Most electronics of an underwater boat ride on one sliding tray; 3,000 a year. Datum: nose, centre line; y aft, x to port, mm. The tray's underside is 5 above the hull's axis.
- Side channels: 66.6 apart, 3.4 high, y 42 to 145, flared aft.
- Front stops: y 21.8, outside x 29. Camera and wires fill x ±18.6 to y 37, and x ±10 to y 38.5; to port a cable tie's head reaches x 21, to y 25.
- Tail ring: front at y 149.5, bore 65; it holds the tray home.
- Catch: tooth 3 wide and 7 long at x -27.7, front face y 133; locks at home and 80 out.
- Battery: 330 g, 47 wide, hung below from y 54 to 189 by two 3.6 ties. Four end stops have tabs 3 x 7, at x ±11.5, y 46 and 195.
- Power board: four M2 screws, 46 x 36, centred on y 112.
- Two 2.1 leads come up from the battery's plug at x 25, y 145.
- Staff pull it by hand.

Everything here is an outline or a hole, so the tray is laser-cut from 3 mm ABS sheet and needs no mould. The stops' tabs can be cemented into it.

At 66 mm wide it has 0.3 mm of play each side, and 0.2 mm above and below. Two pointed horns in front find the flared channels and end against the stops; the bay between them clears the camera. A shoulder at y 148.9 leaves 0.6 mm to the tail's ring. Behind it the width drops to 61 mm, whose upper corners lie at radius 31.5 mm in the 32.5 mm bore.

Two slots of 4 x 9 mm, 79.7 mm apart, take the catch. At the outer one 37 mm of each edge is still guided, so the battery's weight can't tip the tray out.

Slots at x ±25 pass the ties. Two more lie at y 144, and the port one passes the battery's leads. The starboard one has no use and runs 1.3 mm into the side of the catch's home slot; the front edge, on which the tooth bears, stays whole. A finger hole of 24 x 14 mm lies near the end, but the battery lies under its front 11 mm. The 13 x 14 mm left takes a fingertip, not a whole finger, so staff pinch the tray's end to pull it.

The model, in CadQuery:

```python
"""Tray. x and y are the boat's; z = 0 is the tray's underside, 5 above the hull's axis."""

import cadquery as cq

BOND = 0.1  # cement line
SPIGOT_Y = 149.5
LATCH_X = 29.2  # its outer face
TOOTH_Y = 133
LATCH_PLAY, LATCH_SLOT = 0.3, (4, 9)
TRAY_T = 3
TRAY_HALF_W = 33
TRAY_FRONT, TRAY_END = 22, 208
TRAY_BAY = (19, 40)  # half width and end of the cut-out behind the camera
HORN_TIP, HORN_LEAD = (24.5, 31), 4
TRAY_END_PLAY = 0.6
TRAY_SLOT_X, TRAY_SLOT, SHORT_SLOT_L = 25, (20, 4), 10
TRAY_TRAVEL = 80  # brings the power board's plugs to the hull's mouth, and leaves 37 mm of each edge in its channel
LEAD_SLOT_Y = 144
TIE_YS = (105, 172)
PACK_SIZE = (47, 135, 24)  # six sub-C cells
PACK_Y = 121.5  # the battery's middle, placed to trim the boat
PACK_STOP_X, PACK_STOP_SIZE, PACK_STOP_TAB = 11.5, (12, 10), 7  # two at each end of the pack, in line with its cells
PAD_SIZE = (30, 2, 8)  # 3 mm foam, squeezed between the pack and its front stops
POWER_Y = 112
POWER_HOLES = (46, 36)
M2_HOLE = 2.3


def tray_outline():
    """The tray's port edge as (x, y, corner radius): a pointed horn, the shoulder that the tail holds, and a waved, tapering end."""
    shoulder = SPIGOT_Y - TRAY_END_PLAY
    horn = [(*TRAY_BAY, 2), (HORN_TIP[0], TRAY_FRONT, 1.5), (HORN_TIP[1], TRAY_FRONT, 0.5), (TRAY_HALF_W, TRAY_FRONT + HORN_LEAD, 2)]
    return [*horn, (TRAY_HALF_W, shoulder, 0.5), (30.5, shoulder, 1), (30.5, 180, 10), (27, 186, 10), (27, 193, 10), (23.5, 199, 10), (22, TRAY_END, 5)]


TRAY_SLOTS = ((TIE_YS[0], SHORT_SLOT_L), (LEAD_SLOT_Y, TRAY_SLOT[0]), (TIE_YS[1], TRAY_SLOT[0]))  # y and length
PACK_ENDS = ((PACK_Y - PACK_SIZE[1] / 2 - PAD_SIZE[1], -1), (PACK_Y + PACK_SIZE[1] / 2, 1))  # the stops' faces, and the way to their backs
TRAY_GRIP = (0, 190, 24, 14)  # finger hole: x, y, length, width
POWER_SCREWS = [(sx * POWER_HOLES[0] / 2, sy * POWER_HOLES[1] / 2) for sx in (1, -1) for sy in (1, -1)]

corners = [(side * x, y, r) for side in (1, -1) for x, y, r in tray_outline()[::side]]
tray = cq.Workplane("XY").polyline([c[:2] for c in corners]).close().extrude(TRAY_T)
for x, y, r in corners:
    tray = tray.edges("|Z").edges(cq.selectors.NearestToPointSelector((x, y, TRAY_T / 2))).fillet(r)

for y, length in TRAY_SLOTS:
    tray = tray.pushPoints([(TRAY_SLOT_X, y), (-TRAY_SLOT_X, y)]).slot2D(length, TRAY_SLOT[1], 90).cutBlind(TRAY_T)

latch_slots = (  # for the latch's tooth
    cq.Workplane("XY")
    .pushPoints([(TRAY_T / 2 - LATCH_X, y + LATCH_SLOT[1] / 2) for y in (TOOTH_Y - LATCH_PLAY, TOOTH_Y - TRAY_TRAVEL)])
    .rect(*LATCH_SLOT)
    .extrude(TRAY_T)
    .edges("|Z")
    .fillet(0.3)
)

tray = (
    tray.cut(latch_slots)
    .pushPoints([TRAY_GRIP[:2]])
    .slot2D(*TRAY_GRIP[2:], 90)
    .cutBlind(TRAY_T)
    .pushPoints([(x, POWER_Y + y) for x, y in POWER_SCREWS])
    .circle(M2_HOLE / 2 + 0.05)
    .cutBlind(TRAY_T)
    .pushPoints([(side * PACK_STOP_X, y + way * PACK_STOP_SIZE[0] / 2) for y, way in PACK_ENDS for side in (1, -1)])
    .rect(TRAY_T + 2 * BOND, PACK_STOP_TAB + 2 * BOND)
    .cutBlind(TRAY_T)
)

result = tray
```
